Design the pendulum that ends the turning of a robot's turret. The turret must reach a full half turn each way, so the part has to swing aside at a fixed lug before it holds.

Zero is its pivot, a 16 mm shoulder screw that points at the turret's axis, 170 mm away. The part hangs in a slot that is 35 mm wide along the pivot, 61.8 mm across it and open below; the slot's mouth is 26 mm under the pivot, its roof 23 mm above. The lug's top edge is 78 mm below the pivot, and the lug is 27 mm wide there. Fixed parts begin 125 mm below the pivot.

A bought buffer sleeve, 26 mm in bore, 34 outside and 44 long, takes the contact. The drive pushes with up to 2,450 Nm. In a runaway this part should give way, not the castings. 150 a year, plus spares.

At 34 mm diameter the pin just fills the slot's width and meets its mouth after 25 degrees. At the lug's edge its near face is then 78 x tan 25° - 17 / cos 25° = 17.6 mm behind the pivot. The lug needs 13.7, so the turret passes the half turn by about a degree.

The drive's peak gives 2,450 / 0.17 = 14.4 kN, or 15.9 kN square to the leaning pin, about 42 mm along the pin from where the slot's mouth holds it. That bends it with 15,900 x 42 / 3,859 = 173 MPa, below the 345 that S355 has at this thickness. It starts to yield at about 32 kN, twice the drive's peak. A tough structural steel then bends and takes up the blow, where a hardened pin could snap, so it stays unhardened.

It is turned from bar, 132 mm long, with the lowest 44 mm taken down to 26 for the sleeve. The cross hole is 16.1 mm, free on the pivot. The lower end stops 9 mm above the fixed parts.

The model, in build123d:

```python
"""Stop pin."""

import math
from typing import NamedTuple
from build123d import *

CENTRE = [(0, 0)]
LEAD_IN = 0.5


class Holes(NamedTuple):
    """Holes that go down from a face. kind: drill, tap, flat (counterbore), pocket, ream and bore (H7, with a lead-in), or sink (the cone at the mouth of a hole of d)."""
    face: Plane
    spots: list
    d: float
    depth: float
    kind: str = "drill"
    pitch: float = 0  # of a fine thread

    def within(self, place):
        """As seen from a piece that stands at that place."""
        return self._replace(face=Plane(place.inverse() * self.face.location))

    def out_of(self, place):
        """As seen from the link in which their frame stands at that place."""
        return self._replace(face=Plane(place * self.face.location))


def steps(z, *lengths):
    """A stepped outline (diameter, z) from z on; each step is its diameter and the z at which it ends."""
    ends = [z, *(end for _, end in lengths)]
    return [point for (d, _), a, b in zip(lengths, ends, ends[1:]) for point in ((d, a), (d, b))]


class Round(NamedTuple):
    """The section of a turned piece: its outside and its inside, both with z rising."""
    outside: list
    inside: list = ()

    def points(self, edge=LEAD_IN):
        """(radius, z) all round, with the square outer edges chamfered."""
        inside = self.inside or [(0, self.outside[0][1]), (0, self.outside[-1][1])]
        ring, out = [(d / 2, z) for d, z in [*self.outside, *inside[::-1]]], []
        for (r0, z0), (r, z), (r1, z1) in zip(ring[-1:] + ring, ring, ring[1:] + ring[:1]):
            before, after = math.hypot(r - r0, z - z0), math.hypot(r1 - r, z1 - z)
            if r and edge and min(before, after) >= 3 * edge and (r - r0) * (z1 - z) - (z - z0) * (r1 - r) > 0.999 * before * after:
                out += [(r + (r0 - r) * edge / before, z + (z0 - z) * edge / before), (r + (r1 - r) * edge / after, z + (z1 - z) * edge / after)]
            else:
                out.append((r, z))
        return out


STOP_PIN_D = 34
STOP_PIN_Z0 = 142
STOP_PIN_Z1 = 274
STOP_PIVOT_Z = 258
STOP_PIVOT_D = 16
STOP_TIP_D, STOP_TIP_Z = 26, STOP_PIN_Z0 + 44 - STOP_PIVOT_Z  # under the buffer sleeve
STOP_PIN = Round(steps(STOP_PIN_Z0 - STOP_PIVOT_Z, (STOP_TIP_D, STOP_TIP_Z), (STOP_PIN_D, STOP_PIN_Z1 - STOP_PIVOT_Z)))
STOP_PIN_HOLE = Holes(Plane.XZ.offset(STOP_PIN_D / 2), CENTRE, STOP_PIVOT_D + 0.1, STOP_PIN_D)
FROM_TOP = (Align.CENTER, Align.CENTER, Align.MAX)
SUBTRACT = Mode.SUBTRACT


def bore(*groups):
    """Cuts these holes in the part that is being built."""
    for holes in groups:
        with Locations(holes.face):
            with Locations(*holes.spots):
                Cylinder(holes.d / 2, holes.depth, align=FROM_TOP, mode=SUBTRACT)
                if mouth := {"ream": LEAD_IN, "bore": LEAD_IN, "sink": holes.depth}.get(holes.kind):
                    Cone(holes.d / 2, holes.d / 2 + mouth, mouth, align=FROM_TOP, mode=SUBTRACT)


def outline(points, radius=0, on=Plane.XY):
    """A polygon with rounded corners."""
    with BuildSketch(on) as sketch:
        with BuildLine():
            if radius:
                FilletPolyline(*points, radius=radius, close=True)
            else:
                Polyline(*points, close=True)
        make_face()
    return sketch.sketch


def turn(shape, mode=Mode.ADD, edge=LEAD_IN):
    revolve(outline(shape.points(edge), on=Plane.XZ), axis=Axis.Z, mode=mode)


def ring(inside, outside, z0, z1):
    return Round(steps(z0, (outside, z1)), steps(z0, (inside, z1)))


def turned_piece(shape, *holes, edge=LEAD_IN):
    with BuildPart() as piece:
        turn(shape, edge=edge)
        bore(*holes)
    return piece.part


result = turned_piece(STOP_PIN, STOP_PIN_HOLE)
```
